An idler gear in a robot's wrist needs a fixed axle standing on a milled pad in an aluminium casting. The pad has a 24 mm bore, 5 mm deep, with an M8 thread in its floor. The gear turns on two 6204 bearings, 20 × 47 × 14 mm, side by side, the first starting 26 mm from the pad. A lip on the gear, 42 mm in bore, comes back to 23 mm from the pad. Two gears mesh with it on opposite sides, and at motor peak their tooth forces add up to 1.2 kN sideways, acting 48 mm from the pad. It runs in oil. Quantity: 800 a year.

One long M8 screw through the middle can hold post, bearings and an end washer together, so the post is a plain turned piece of C45 with a 9 mm hole. A 4.5 mm spigot, 23.96 mm across, centres it in the casting without touching the floor.

The foot is 40 mm in diameter for a wide stand on the pad, and stops at 24 mm, inside the gear's lip with 1 mm to spare all round. A 27 mm collar then fills the last 2 mm, so only the inner ring touches the post. The bearing seat is 19.99 mm and ends at 53.5 mm. The bearings end at 54, so the washer clamps their rings and not the post. The 23 mm washer planned for this is too small: the rings' rounded corners reach out to 22 or 23 mm, and leave it a rim of 0.5 mm at best. It must be a hardened one 27 mm across, like the collar.

Where the seat begins, 1.2 kN at 22 mm gives 26 N m, or 35 MPa in the hollow section. No hardening is needed, because nothing runs on the post.

The model, in build123d:

```python
"""Idler post: z = 0 is the pad. The other entries of TURNED, and the comments on their sizes, belong to other pieces of the robot."""

import math
from collections import namedtuple
from build123d import *

WRIST = 200
CENTRE = (0, 0)
LEAD_IN = 0.5
RING_LEAD, LIP_LEAD = (2, 30), (6, 2.5)  # lead-ins: of a bore for an O-ring, length and angle; of a shaft for a lip seal, length and rise
PLAY, SPIGOT_PLAY = 0.04, 0.12  # on the diameter: sliding fits; large spigots, and pins in pressed bushes
TIGHT = 0.02
HUB_PRESS = 0.04
PRESS = 0.05
PITCH = {3: 0.5, 4: 0.7, 5: 0.8, 6: 1, 8: 1.25, 10: 1.5, 12: 1.75, 16: 2, 20: 2.5, 24: 3}
TAP_DRILL = {3: 2.5, 4: 3.3, 5: 4.2, 6: 5, 8: 6.8, 10: 8.5, 12: 10.2, 16: 14, 20: 17.5, 24: 21}
CLEAR = {3: 3.4, 4: 4.5, 5: 5.5, 6: 6.6, 8: 9, 10: 11, 12: 13.5, 16: 17.5, 20: 22, 24: 25}
AXES = {"X": ((1, 0, 0), (0, 1, 0), (0, 0, 1)), "Y": ((0, 1, 0), (1, 0, 0), (0, 0, 1)), "Z": ((0, 0, 1), (1, 0, 0), (0, 1, 0))}
Motor = namedtuple("Motor", "side pcd screw spigot shaft shaft_length stator brake cap")
Reducer = namedtuple("Reducer", "flange body carrier length low high case_pcd case_count case_screw out_pcd out_count out_screw bore")
Gear = namedtuple("Gear", "module teeth width shift backlash", defaults=[0, 0.08])


def polar(radius, angle, centre=(0, 0)):
    return centre[0] + radius * math.cos(math.radians(angle)), centre[1] + radius * math.sin(math.radians(angle))


def mouth_of(seat):
    """Length and angle of a bore's lead-in."""
    return RING_LEAD if seat.sealed else (LEAD_IN, 45)


def inset(circles, by):
    return [(u, v, r - by) for u, v, r in circles]


def stepped(steps, start=0, inside=False, edge=LEAD_IN):
    """The profile of a shaft or a bore from steps (diameter, end level), its sharp edges chamfered."""
    points, way = [], -1 if inside else 1
    for k, (d, end) in enumerate(steps):
        first, last = (not 0 <= j < len(steps) or way * (d - steps[j][0]) > 2 * edge for j in (k - 1, k + 1))
        points += [(d / 2 - way * edge, start), (d / 2, start + edge)] if first else [(d / 2, start + edge * (abs(d - steps[k - 1][0]) < edge))]
        points += [(d / 2, end - edge), (d / 2 - way * edge, end)] if last else [(d / 2, end)]
        start = end
    return points


def threaded(d, shoulder, length):
    """The profile of a threaded end, from its relief groove at the shoulder to its chamfered tip."""
    pitch, root = math.copysign(PITCH[d], length), d / 2 - 0.7 * PITCH[d]
    return [
        (root, shoulder), (root, shoulder + 2 * pitch), (d / 2, shoulder + 2 * pitch), (d / 2, shoulder + length - 0.7 * pitch),
        (root, shoulder + length)
    ]


def tip_d(gear):
    return gear.module * (gear.teeth + 2 + 2 * gear.shift)


MOTOR_L = Motor(180, 200, 12, 114.3, 28, 58, 170, 60, 45)  # axes 1 to 3
MOTOR_M = Motor(130, 145, 8, 110, 24, 74, 125, 45, 40)  # axis 4
MOTOR_S = Motor(110, 130, 8, 95, 19, 40, 110, 40, 35)  # axes 5 and 6
REDUCER_1 = Reducer(440, 370, 320, 102, 45, 75, 410, 16, 12, 290, 18, 12, 120)
PINION_1, WHEEL_1 = Gear(2, 26, 24), Gear(2, 124, 20)
PINION_4, STAGE_WHEEL = Gear(1.25, 14, 24, 0.3, 0.03), Gear(1.25, 126, 20, -0.3, 0.03)
STAGE_PINION, WHEEL_4 = Gear(2.5, 14, 40, 0.3, 0.05), Gear(2.5, 104, 36, -0.3, 0.05)
PINION_5, IDLER, WHEEL_5 = Gear(2, 30, 13), Gear(2, 95, 12), Gear(2, 60, 12)
TILT_BEARING = (80, 110, 16)
STAGE_BEARING = (25, 52, 15)
IDLER_BEARING = (20, 47, 14)
PINION_BEARING = (14, 22, 16)  # in the gear cover: it carries the far end of the axis 4 pinion
STAGE_FIT = 0.015
SLEEVE_SEAL = (90, 110, 12)
BUSH = (40, 44, 30)
PIVOT_BEARING = (40, 62, 22)
PIVOT_BALL = 28
STOP_D = 36
STOP_H = 56
STOP_GRIP = 55
NECK_D = 30
NECK_H = 42
NECK_FILLET = 2
ROD_LENGTH = 446
ROD_THREAD = 26
PISTON_T = 18
PISTON_D = 252
PISTON_BOSS = 14
OUTER_SPRING, INNER_SPRING = (250, 25, 4.5, 455), (184, 20, 6.1, 435)  # outside, wire, active coils, free length
SPRING_PLAY = 2
RIDGE_D, RIDGE_BORE = OUTER_SPRING[0] - 2 * OUTER_SPRING[1] - SPRING_PLAY, INNER_SPRING[0] + SPRING_PLAY
SPRING_SEAT = (140, 254, 3)  # the housing's bore centres it
GUIDE_D = 40
GUIDE_H = 22
BASE_SEAT = 132
TURNTABLE = BASE_SEAT + REDUCER_1.low
CARRIER_END = TURNTABLE - REDUCER_1.length
SLEEVE_D, SLEEVE_BORE, SLEEVE_PILOT, SLEEVE_TOP = SLEEVE_SEAL[0], 80, 96, 350  # it is centred in the reducer's carrier
CHEEK_T = 25
PIN_FLANGE = 84
MOTOR_4_PAD = -153
COVER_FLOOR = -256
WHEEL_4_BORE = 104
FORK_FLOOR = 125
IDLER_POST_D = 40
IDLER_TOP = 54
TILT_SEAT = -97
OUTPUT_6 = 174
TRUNNION_BORE = 40
FLANGE_D = 200
FLANGE_BORE = 100
FLANGE_T = WRIST - OUTPUT_6
SPACER_D, SPACER_L, SPACER_SPIGOT = 188, 62, 6
HOLDER_H = 150
HOLDER_D = 72
SHANK_L = 50
SHANK_D = 30
SHANK_TAIL = 20
SHANK_BORE = 7
TIP_D = 16
CAP_TAPER = [(6 + TIGHT / 2 - run / 20, SHANK_L + run) for run in (-2, 8)]  # ISO 5821: 12 across, 1 in 10
INSULATION = 3
ARM_BUSH_D = 18
ARM_BUSH_REACH = 7
HEAVY_WASHER = (13, 30, 6)
YOKE_T = 20
TRUNNION_L = FORK_FLOOR + 9 + TILT_SEAT
WHEEL_1_BORE = 110
PINION_4_SHANK = 14
PINION_4_ROOT = MOTOR_M.shaft_length - 30
PINION_4_TEETH = 33
PINION_4_PRESS = 0.03  # it goes chilled into the warmed shaft; the fit carries 160 Nm, and the cross pin only backs it up
PINION_4_JOURNAL, PINION_4_END = PINION_BEARING[0] - 0.03, MOTOR_4_PAD - PINION_4_ROOT - COVER_FLOOR + PINION_BEARING[2]
STAGE_TEETH = 17
STAGE_SEAT = 28
STAGE_JOURNALS = [STAGE_BEARING[0] + STAGE_FIT, STAGE_SEAT + HUB_PRESS, STAGE_BEARING[0] - TIGHT / 2]  # the cover's bearing slides on
RUNNING, PIVOT_PIN, SLEEVE_L = BUSH[0] - 2 * PLAY, PIVOT_BEARING[0] - PLAY / 2, SLEEVE_TOP - CARRIER_END
TURNED = {
    "guide sleeve": (stepped([(GUIDE_D - SPIGOT_PLAY, GUIDE_H - 1)]), stepped([(25, GUIDE_H - 1)], inside=True)),
    "cable sleeve": (
        stepped([(138, 0), (SLEEVE_PILOT - PLAY, 10), (SLEEVE_D, SLEEVE_L)], -6)[:-2]
        + [(SLEEVE_D / 2, SLEEVE_L - LIP_LEAD[0]), (SLEEVE_D / 2 - LIP_LEAD[1], SLEEVE_L)],
        stepped([(SLEEVE_BORE, SLEEVE_L)], -6, True, 1)
    ),
    "stop pin": (stepped([(STOP_D + PRESS, STOP_H)], -STOP_GRIP, edge=1.5), None),
    "elbow stop pin": (
        [
            *stepped([(STOP_D + PRESS, 0)], -STOP_GRIP, edge=1.5)[:2], *stepped([(STOP_D + PRESS, 0)], -STOP_GRIP)[2:],
            (NECK_D / 2, 0, NECK_FILLET), *stepped([(NECK_D, NECK_H)], edge=1.5)[2:]
        ],
        None
    ),
    "trunnion pin": (stepped([(PIVOT_PIN, 0), (PIN_FLANGE, 10)], -CHEEK_T - PIVOT_BALL - 1, edge=1), None),
    "crank pin": (stepped([(PIVOT_PIN, 0), (PIN_FLANGE, 10)], -107, edge=1), None),
    "insulating bush": (
        stepped([(ARM_BUSH_D - PLAY, 0), (HEAVY_WASHER[1], INSULATION)], -YOKE_T - INSULATION - ARM_BUSH_REACH),
        [(6.25, -YOKE_T - INSULATION - ARM_BUSH_REACH), (6.25, INSULATION)]
    ),
    "piston rod": ([*stepped([(RUNNING, ROD_LENGTH)], edge=1.5), *threaded(24, ROD_LENGTH, ROD_THREAD)], None),
    "piston": (
        stepped([(PISTON_D, 0), (RIDGE_D, PISTON_BOSS)], -PISTON_T, edge=1),
        stepped([(CLEAR[20], 0), (BUSH[0], PISTON_BOSS)], -PISTON_T, True)
    ),
    "spring seat": (
        stepped([SPRING_SEAT[1:], (RIDGE_D, SPRING_SEAT[2] + PISTON_BOSS)], edge=1),
        stepped([SPRING_SEAT[::2], (RIDGE_BORE, SPRING_SEAT[2] + PISTON_BOSS)], inside=True, edge=1)
    ),
    "idler post": (
        stepped([(24 - PLAY, 0), (IDLER_POST_D, 24), (27, 26), (IDLER_BEARING[0] - TIGHT / 2, IDLER_TOP - 0.5)], -4.5),
        [(CLEAR[8] / 2, -4.5), (CLEAR[8] / 2, IDLER_TOP - 0.5)]
    ),
    "wrist trunnion": (
        stepped([(TILT_BEARING[0] - PLAY, 12), (TILT_BEARING[0] + TIGHT, TRUNNION_L - 6), (88, TRUNNION_L)]),
        stepped([(TRUNNION_BORE, TRUNNION_L)], inside=True, edge=1.5)
    ),
    "tool flange": (stepped([(FLANGE_D, 0)], -FLANGE_T - 4, edge=1.5), None),
    "gun spacer": (
        stepped([(FLANGE_BORE - PLAY, 0), (SPACER_D, SPACER_L), (FLANGE_BORE - PLAY, SPACER_L + SPACER_SPIGOT)], -SPACER_SPIGOT),
        stepped([(84, SPACER_L + SPACER_SPIGOT)], -SPACER_SPIGOT, True)
    ),
    "electrode holder": ([(19, -HOLDER_H), (20, 1 - HOLDER_H), (HOLDER_D / 2, -66), (HOLDER_D / 2, -1), (HOLDER_D / 2 - 1, 0)], None),
    "electrode shank": (
        [*threaded(16, 0, -SHANK_TAIL)[::-1], *stepped([(SHANK_D, SHANK_L - 12), (TIP_D, SHANK_L - 2)]), *CAP_TAPER],
        [(SHANK_BORE / 2, -SHANK_TAIL), (SHANK_BORE / 2, CAP_TAPER[1][1])]
    ),
    "axis 1 pinion": (
        stepped([(44, 27), (tip_d(PINION_1), 27 + PINION_1.width)]), stepped([(MOTOR_L.shaft + 0.02, 27 + PINION_1.width)], inside=True)
    ),
    "axis 1 wheel": (stepped([(tip_d(WHEEL_1), WHEEL_1.width)]), stepped([(WHEEL_1_BORE, WHEEL_1.width)], inside=True)),
    "axis 4 pinion": (
        stepped([
            (PINION_4_SHANK + PINION_4_PRESS, PINION_4_TEETH), (tip_d(PINION_4), PINION_4_TEETH + PINION_4.width),
            (PINION_4_JOURNAL, PINION_4_END)
        ]),
        None
    ),
    "stage wheel": (stepped([(48, 4), (tip_d(STAGE_WHEEL), 4 + STAGE_WHEEL.width)]), stepped([(STAGE_SEAT, 4 + STAGE_WHEEL.width)], inside=True)),
    "stage shaft": (
        stepped([
            (STAGE_JOURNALS[0], 15), (30, STAGE_TEETH), (tip_d(STAGE_PINION), STAGE_TEETH + STAGE_PINION.width), (STAGE_JOURNALS[1], 84.5),
            (STAGE_JOURNALS[2], 99.5)
        ]),
        None
    ),
    "axis 4 wheel": (stepped([(132, 4), (tip_d(WHEEL_4), 4 + WHEEL_4.width)]), stepped([(WHEEL_4_BORE, 4 + WHEEL_4.width)], inside=True)),

    "axis 5 pinion": (
        stepped([(36, 41), (tip_d(PINION_5), 41 + PINION_5.width)]), stepped([(MOTOR_S.shaft + 0.02, 41 + PINION_5.width)], inside=True)
    ),
    "idler gear": (
        stepped([(62, 16), (tip_d(IDLER), 16 + IDLER.width)], -3),
        stepped([(42, 0), (IDLER_BEARING[1] - TIGHT, 16 + IDLER.width)], -3, True)
    ),
    "axis 5 wheel": (stepped([(tip_d(WHEEL_5), WHEEL_5.width)]), stepped([(MOTOR_S.shaft + 0.02, WHEEL_5.width)], inside=True)),
}


def spot(way, level=0, at=CENTRE, turn=0):
    """The plane at a point of a face; its x lies at the angle turn."""
    w, u, v = map(Vector, AXES[way[1]])
    c, s = polar(1, turn)
    return Plane(w * level + u * at[0] + v * at[1], x_dir=u * c + v * s, z_dir=w if way[0] == "+" else -w)


def across(axis, level=0):
    """The sketch plane square to an axis."""
    return spot("-Y" if axis == "Y" else "+" + axis, level)


def hull(circles):
    """The face that a band round the circles encloses."""
    with BuildSketch() as sketch:
        if len(circles) == 1:
            with Locations(circles[0][:2]):
                Circle(circles[0][2])
        else:
            pairs = list(zip(circles, circles[1:] + circles[:1]))
            normals = [math.degrees(math.atan2(b[1] - a[1], b[0] - a[0]) - math.acos((a[2] - b[2]) / math.dist(a[:2], b[:2]))) for a, b in pairs]
            with BuildLine():
                for (a, b), here, onward in zip(pairs, normals, normals[1:] + normals[:1]):
                    Line(polar(a[2], here, a), polar(b[2], here, b))
                    CenterArc(b[:2], b[2], here, (onward - here) % 360)
            make_face()
    return sketch.face()


def figure(corners):
    """A face from corners (u, v), or (u, v, radius) where they are rounded."""
    area = sum(a[0] * b[1] - a[1] * b[0] for a, b in zip(corners, corners[1:] + corners[:1]))
    with BuildSketch() as sketch:
        Polygon(*[c[:2] for c in (corners if area > 0 else corners[::-1])], align=None)
        for u, v, r in (c for c in corners if len(c) == 3):
            fillet(sketch.vertices().sort_by_distance((u, v, 0))[0], r)
    return sketch.face()


def prism(outline, axis, low, high):
    """A face, or a hull of circles, extruded along an axis."""
    face = hull(outline) if isinstance(outline, list) else outline
    with BuildPart() as part:
        extrude(across(axis, low) * face, high - low, dir=AXES[axis][0])
    return part.part


def turned(profile, axis="Z", at=CENTRE):
    """A profile of (radius, level) revolved about an axis."""
    w, u, _ = map(Vector, AXES[axis])
    origin = spot("+" + axis, 0, at).origin
    with BuildPart() as part:
        revolve(Plane(origin, x_dir=u, z_dir=u.cross(w)) * figure(profile), Axis(origin, w))
    return part.part


def pilot(holes):
    """Diameter and full depth of the drill that opens these holes."""
    if holes.kind == "tap":
        return TAP_DRILL[holes.d], holes.depth + 2 * PITCH[holes.d]
    return (holes.d - 0.2, holes.depth + 0.5) if holes.kind == "ream" else (holes.d, holes.depth)


def drill(*patterns):
    """Takes patterns of holes out of the part being built."""
    cutters = []
    for holes in patterns:
        d, depth = pilot(holes)
        floor = {"tap": [(holes.d / 2, -holes.depth), (d / 2, -holes.depth)], "ream": [(holes.d / 2, -depth)], "drill": []}[holes.kind]
        cutter = turned([(0, 0), (holes.d / 2, 0), *floor, (d / 2, -depth), (0, -depth - 0.3 * d)])
        cutters += [spot(holes.way, holes.level, point).location * cutter for point in holes.points]
    add(cutters, mode=Mode.SUBTRACT)


def mill(*seats):
    """Takes milled faces and bores out of the part being built; a bore that fits has a lead-in."""
    for seat in seats:
        cutters, sign = [], 1 if seat.way[0] == "+" else -1
        for circles in seat.outlines:
            r, top = circles[0][2], seat.height
            if len(circles) == 1:
                inner = r - seat.band if seat.band else 0
                lead, angle = mouth_of(seat)
                mouth = [(r, top - lead), (r + lead * math.tan(math.radians(angle)), top)] if seat.fit else [(r, top)]
                cutters.append(spot(seat.way, seat.level, circles[0]).location * turned([(inner, 0), (r, 0), *mouth, (inner, top)]))
            else:
                face = hull(circles) - hull(inset(circles, seat.band)) if seat.band else hull(circles)
                cutters.append(prism(face, seat.way[1], *sorted((seat.level, seat.level + sign * top))))
        add(cutters, mode=Mode.SUBTRACT)


name = "idler post"
holes = ()
seats = None
axis = "Z"

outer, inner = TURNED[name]
with BuildPart() as part:
    add(turned(outer + (inner or [(0, outer[0][1]), (0, outer[-1][1])])[::-1], axis))
    if seats:
        mill(*seats.values())
    if holes:
        drill(*holes)

result = part.part
```
